A 7.87 mm round probe plugs into this part and draws 200 A through it, with 10 kA for 0.17 s in a fault. The part screws into the floor of a copper well, 15 mm across and 36 mm deep, tapped M12 x 1 for 18.5 mm. From that floor as datum, the probe's end may come down to 4.25 mm. The part must grip the probe by its own spring, helped by a bought ring of 1 mm wire made for a 12 mm shaft, and keep its grip when warm. It is a wearing part, so the crew must be able to change it from the open end of the well, tightening to 12 Nm. 8,000 a year go into new junctions.

Grip at temperature rules out plain copper, which relaxes, so the part is turned from CuCr1Zr and silver plated.

Two crossed 0.8 mm slits, 28 mm long, make four fingers. Their bore is 7.6 mm only over a short land at the mouth; behind it the bore is 8.3 mm, so the probe touches nothing else. The probe bears on the fingers' edges and spreads each by 0.17 mm, at about 150 MPa. A groove 3 mm below the mouth holds the wire ring.

The fingers have 53 mm2 together: 3.8 A/mm2 at 200 A, and about 40 K of heating in the fault.

The wide bore ends 3 mm above the well's floor, 1.25 mm beyond the probe. From there a 6.1 mm hexagon is broached right through the shank, so a 6 mm key reaches it down the bore. A 14.5 mm collar seats on the floor and passes current, and a relief behind it lets the thread run out.

The model, in OpenSCAD:

```openscad
// Contact.

$fn = 96;
eps = 0.01;

RELIEF_W = 2;
RELIEF_DEPTH = 0.75;
THREAD_CHAMFER = 0.7;
CONTACT_D = 12;
CONTACT_L = 32.5;
SHANK_L = 15;
FLANGE_D = 14.5;
FLANGE_H = 3;
GRIP_D = 7.6;
GRIP_L = 3.5;
LEAD_IN = 0.8;
CLEAR_D = 8.3;
CLEAR_DEPTH = 29.5;
CLEAR_RAMP = 1;
SLIT_W = 0.8;
SLIT_L = 28;
SOCKET_AF = 6.1;  // for a 6 mm hexagon key, 12 Nm
RING_WIRE = 1;
RING_DOWN = 3;
GROOVE_R = 0.6;

// Half outline of a stud below a shoulder, from its tip up through the thread relief.
function threaded_end(d, length) =
    let (r = d / 2, c = THREAD_CHAMFER)
    [[0, -length], [r - c, -length], [r, c - length], [r, -RELIEF_W],
     [r - RELIEF_DEPTH, -RELIEF_W], [r - RELIEF_DEPTH, 0]];

r = CONTACT_D / 2;
land = CONTACT_L - GRIP_L;
floor = CONTACT_L - CLEAR_DEPTH;

module profile() {
    difference() {
        polygon(concat(threaded_end(CONTACT_D, SHANK_L), [
            [FLANGE_D / 2, 0],
            [FLANGE_D / 2, FLANGE_H],
            [r, FLANGE_H],
            [r, CONTACT_L - LEAD_IN],
            [r - LEAD_IN, CONTACT_L],
            [0, CONTACT_L]
        ]));
        polygon([
            [-eps, floor],
            [CLEAR_D / 2, floor],
            [CLEAR_D / 2, land - CLEAR_RAMP],
            [GRIP_D / 2, land],
            [GRIP_D / 2, CONTACT_L - LEAD_IN],
            [GRIP_D / 2 + LEAD_IN, CONTACT_L],
            [GRIP_D / 2 + LEAD_IN, CONTACT_L + eps],
            [-eps, CONTACT_L + eps]
        ]);
        translate([r - RING_WIRE / 2 + GROOVE_R, CONTACT_L - RING_DOWN])
            circle(GROOVE_R);
    }
}

module contact() {
    difference() {
        rotate_extrude() profile();

        translate([0, 0, -SHANK_L - eps])
            cylinder(r = SOCKET_AF / 2 / cos(30), h = floor + SHANK_L + 2 * eps, $fn = 6);

        // four spring fingers
        for (a = [0, 90])
            rotate([0, 0, a])
                translate([-FLANGE_D / 2, -SLIT_W / 2, CONTACT_L - SLIT_L])
                    cube([FLANGE_D, SLIT_W, SLIT_L + eps]);
    }
}

contact();
```
